An SOS pendant opens at the back for its coin cell; this is that back. Datum: centreline, lower edge, and Z rearward from the seam, in mm.

- Front half: same 32 x 50 arched outline, lower corners R4, with a rebate 1.05 inside it, 1.8 deep.
- Oval cord opening 7.4 x 3 at (0, 46.9); 20 N upward on this half.
- Board from Z 0 to 1. A thumb's 100 N on the button reaches it from the front and must be backed.
- Cell 20 x 3.2 at (0, 23), on the board. It may start 0.7 too high, and must end within 0.6 of centre, also in a fall.
- Contact over the cell: X ±11.2, Y 15.5 to 30.5, up to Z 5, with a 6 wide tab to Y 34.
- Screws 2 x 8, heads 3.8 x 1.66, at (0, 8.2) and (0, 37.8), reaching 5.6 past the seam.
- Opened with household tools only. Depth at most 8.

The back has to push on the board and leave the contact alone, so what stands inside it goes round the cell. Four radial ribs, 1 mm thick, reach down to the board and back it against the thumb. Their inner edges form a 20.6 mm cradle, with 0.5 mm of play sideways. Near the board they slope out by 1 mm, so they catch a cell up to 1.3 mm off and centre it as the case shuts.

Two wells also bear on the board. Their floors are 1.4 mm thick, which puts the heads at Z 2.4 and the screw tips 5.6 mm past the seam. 

A 1.6 mm high lip enters the rebate with 0.15 mm a side. A notch 5 mm wide and 0.6 mm high takes a blade. The top is scooped round the cord slot, leaving a 1.6 mm bar.

It is moulded in ABS, with a 1.6 mm face and every opening along the pull.

The part in FreeCAD (millimetres):

```python
"""Rear shell."""

import FreeCAD as App
import Part
from FreeCAD import Vector
from math import radians, sqrt, tan

WIDTH, HEIGHT, CORNER_R, EDGE_R = 32, 50, 4, 3.5
HALF, WALL, SIDE, RIB = 7.2, 1.6, 2.2, 1  # depth of a shell, face wall, side wall and ribs
CEILING = HALF - WALL
SIDE_DRAFT, DRAFT, ROOT_R = 2, 1, 0.4
LIP = 1
LIP_H = 1.6
SCOOP_Y, SCOOP_R, SCOOP_BLEND = 59.4, 16, 0.8
SCOOP_FLOOR_R, TAB = 9, 2  # the scoop's floor and its height over the seam
SLOT_Y, SLOT_W, SLOT_H, SLOT_BLEND = 46.9, 7.4, 3, 0.4
NOTCH_W, NOTCH_H = 5, 0.6  # pry notch
SCREWS = [(0, 8.2), (0, 37.8)]
CLEAR_D = 2.4
WELL_D, WELL_BORE, WELL_FLOOR = 6.4, 4.4, 1.4
BOARD_T = 1
CELL_Y = 23
CELL_D = 20
CELL_PLAY = 0.3
CRADLE_AT, CRADLE_L = 55, 3.4  # four radial ribs: degrees from X, and their length
LEAD_IN, LEAD_IN_H = 1, 2.2  # their slopes centre the cell as the case shuts

ARCH_Y = HEIGHT - WIDTH / 2
Z_AXIS = Vector(0, 0, 1)


def arc(start, end, centre):
    """The short arc from start to end about centre."""
    bisector = (start + end) * 0.5 - centre
    middle = centre + bisector * (start.distanceToPoint(centre) / bisector.Length)
    return Part.Arc(start, middle, end)


def wire(curves):
    return Part.Wire([curve.toShape() for curve in curves])


def sides(inset, z):
    """The case's sides and foot, from the arch's left end round to its right end."""
    r, corner_x = WIDTH / 2 - inset, WIDTH / 2 - CORNER_R
    left, right = Vector(-r, CORNER_R, z), Vector(r, CORNER_R, z)
    foot_left, foot_right = Vector(-corner_x, inset, z), Vector(corner_x, inset, z)
    return [
        Part.LineSegment(Vector(-r, ARCH_Y, z), left),
        arc(left, foot_left, Vector(-corner_x, CORNER_R, z)),
        Part.LineSegment(foot_left, foot_right),
        arc(foot_right, right, Vector(corner_x, CORNER_R, z)),
        Part.LineSegment(right, Vector(r, ARCH_Y, z)),
    ]


def outline(inset, z):
    """The case's arch, drawn in by inset."""
    r = WIDTH / 2 - inset
    arch = Part.Arc(Vector(r, ARCH_Y, z), Vector(0, ARCH_Y + r, z), Vector(-r, ARCH_Y, z))
    return wire([arch] + sides(inset, z))


def room_outline(grow, z):
    """The inside of the walls, which pass under the scoop, grown by grow."""
    r, scoop_r = WIDTH / 2 - SIDE + grow, SCOOP_R - grow
    blend_r = CORNER_R - SIDE + grow
    arch, scoop = Vector(0, ARCH_Y, z), Vector(0, SCOOP_Y, z)

    # centres of the blends between arch and scoop
    to_arch, to_scoop, gap = r - blend_r, scoop_r + blend_r, SCOOP_Y - ARCH_Y
    dy = (gap**2 + to_arch**2 - to_scoop**2) / (2 * gap)
    dx = sqrt(to_arch**2 - dy**2)
    right, left = Vector(dx, ARCH_Y + dy, z), Vector(-dx, ARCH_Y + dy, z)

    arch_right = arch + (right - arch) * (r / to_arch)
    arch_left = arch + (left - arch) * (r / to_arch)
    scoop_right = scoop + (right - scoop) * (scoop_r / to_scoop)
    scoop_left = scoop + (left - scoop) * (scoop_r / to_scoop)
    return wire(
        [
            arc(Vector(r, ARCH_Y, z), arch_right, arch),
            arc(arch_right, scoop_right, right),
            arc(scoop_right, scoop_left, scoop),
            arc(scoop_left, arch_left, left),
            arc(arch_left, Vector(-r, ARCH_Y, z), arch),
        ]
        + sides(SIDE - grow, z)
    )


def drafted(profile, root, tip, angle=DRAFT):
    """A solid from height root to height tip with its sides leaning in.

    profile(inset, z) gives its section.
    """
    lean = abs(tip - root) * tan(radians(angle))
    return Part.makeLoft([profile(0, root), profile(lean, tip)], True, True)


def discs(d, root, tip):
    """A drafted disc at each screw, from height root down to height tip."""
    lean = (root - tip) * tan(radians(DRAFT))
    return [Part.makeCone(d / 2 - lean, d / 2, root - tip, Vector(x, y, tip)) for x, y in SCREWS]


def rib(length, tip):
    """A rib along X, from the ceiling down to height tip."""

    def rectangle(inset, z):
        x, y = length / 2 - inset, RIB / 2 - inset
        return Part.makePolygon(
            [Vector(-x, -y, z), Vector(x, -y, z), Vector(x, y, z), Vector(-x, y, z), Vector(-x, -y, z)]
        )

    return drafted(rectangle, CEILING, tip, DRAFT / 2)


def tie_ribs():
    """A rib from each screw's boss to the end wall beside it."""
    ribs = []
    for (x, y), wall in zip(SCREWS, (SIDE, SCOOP_Y - SCOOP_R)):
        tie = rib(abs(y - wall), CEILING / 2).rotated(Vector(0, 0, 0), Z_AXIS, 90)
        ribs.append(tie.translated(Vector(x, (y + wall) / 2, 0)))
    return ribs


def edges_above(shape, z):
    return [edge for edge in shape.Edges if edge.BoundBox.ZMin > z]


def roots(shell):
    """The edges round all that stands on the inside of a shell's face."""
    ceiling = [
        face
        for face in shell.Faces
        if face.BoundBox.ZMin > CEILING - 0.1 and face.BoundBox.ZMax < CEILING + 0.1
    ][0]
    outer = ceiling.OuterWire
    return [edge for loop in ceiling.Wires if not loop.isSame(outer) for edge in loop.Edges]


def half_case():
    """The solid outer form that both shells share."""
    rise, run = HALF - TAB, SCOOP_R - SCOOP_FLOOR_R
    case = drafted(outline, 0, HALF, SIDE_DRAFT)
    case = case.makeFillet(EDGE_R, edges_above(case, HALF - 0.1))

    flare_r = (run**2 + rise**2) / (2 * rise)
    middle = Vector(0, SCOOP_Y, TAB)
    floor_end = Vector(0, SCOOP_Y + SCOOP_FLOOR_R, TAB)
    flare_end = Vector(0, SCOOP_Y + SCOOP_R, HALF)
    top_end = Vector(0, SCOOP_Y + SCOOP_R, HALF + 1)
    top = Vector(0, SCOOP_Y, HALF + 1)
    section = wire(
        [
            Part.LineSegment(middle, floor_end),
            arc(floor_end, flare_end, floor_end + Vector(0, 0, flare_r)),
            Part.LineSegment(flare_end, top_end),
            Part.LineSegment(top_end, top),
            Part.LineSegment(top, middle),
        ]
    )
    scoop = Part.Face(section).revolve(Vector(0, SCOOP_Y, 0), Z_AXIS, 360)
    case = case.cut(scoop)
    scooped = min(
        (face for face in case.Faces if isinstance(face.Surface, Part.Toroid)),
        key=lambda face: face.CenterOfMass.distanceToPoint(Vector(0, SLOT_Y, TAB)),
    )
    case = case.makeFillet(SCOOP_BLEND, scooped.Edges)

    spread = HALF * tan(radians(DRAFT))
    slot = Part.makeLoft(
        [
            wire([Part.Ellipse(Vector(0, SLOT_Y, z), SLOT_W / 2 + grow, SLOT_H / 2 + grow)])
            for z, grow in ((0, 0), (HALF, spread))
        ],
        True,
    )
    case = case.cut(slot)
    reach = SLOT_W / 2 + SLOT_BLEND
    rim_box = App.BoundBox(-reach, SLOT_Y - SLOT_H, TAB, reach, SLOT_Y + SLOT_H, HALF)
    rim = [edge for edge in case.Edges if rim_box.isInside(edge.BoundBox)]
    return case.makeFillet(SLOT_BLEND, rim)


def room():
    space = drafted(lambda inset, z: room_outline(-inset, z), -LIP_H, CEILING, SIDE_DRAFT)
    return space.makeFillet(WALL, edges_above(space, CEILING - 0.1))


bore = CELL_D / 2 + CELL_PLAY
cradle = []  # round the CR2032; it also backs the board
for angle in (-CRADLE_AT, 180 - CRADLE_AT, CRADLE_AT, 180 + CRADLE_AT):
    spoke = rib(CRADLE_L, BOARD_T).translated(Vector(bore + CRADLE_L / 2, CELL_Y, 0))
    cradle.append(spoke.rotated(Vector(0, CELL_Y, 0), Z_AXIS, angle))
lead_in = Part.makeCone(bore + LEAD_IN, bore, LEAD_IN_H, Vector(0, CELL_Y, BOARD_T))

lip = drafted(lambda inset, z: room_outline(LIP - inset, z), 0, -LIP_H)
shell = half_case().fuse(lip).cut(room())
shell = shell.fuse(cradle).cut(lead_in)
shell = shell.fuse(discs(WELL_D, CEILING, BOARD_T))
shell = shell.makeFillet(ROOT_R, roots(shell))

shell = shell.fuse(tie_ribs())
shell = shell.cut(discs(WELL_BORE, HALF, BOARD_T + WELL_FLOOR))
shell = shell.cut([Part.makeCylinder(CLEAR_D / 2, HALF, Vector(x, y, 0)) for x, y in SCREWS])
shell = shell.cut(Part.makeBox(NOTCH_W, 2 * LIP, NOTCH_H, Vector(-NOTCH_W / 2, -LIP, 0)))

result = shell
Part.show(result)
```
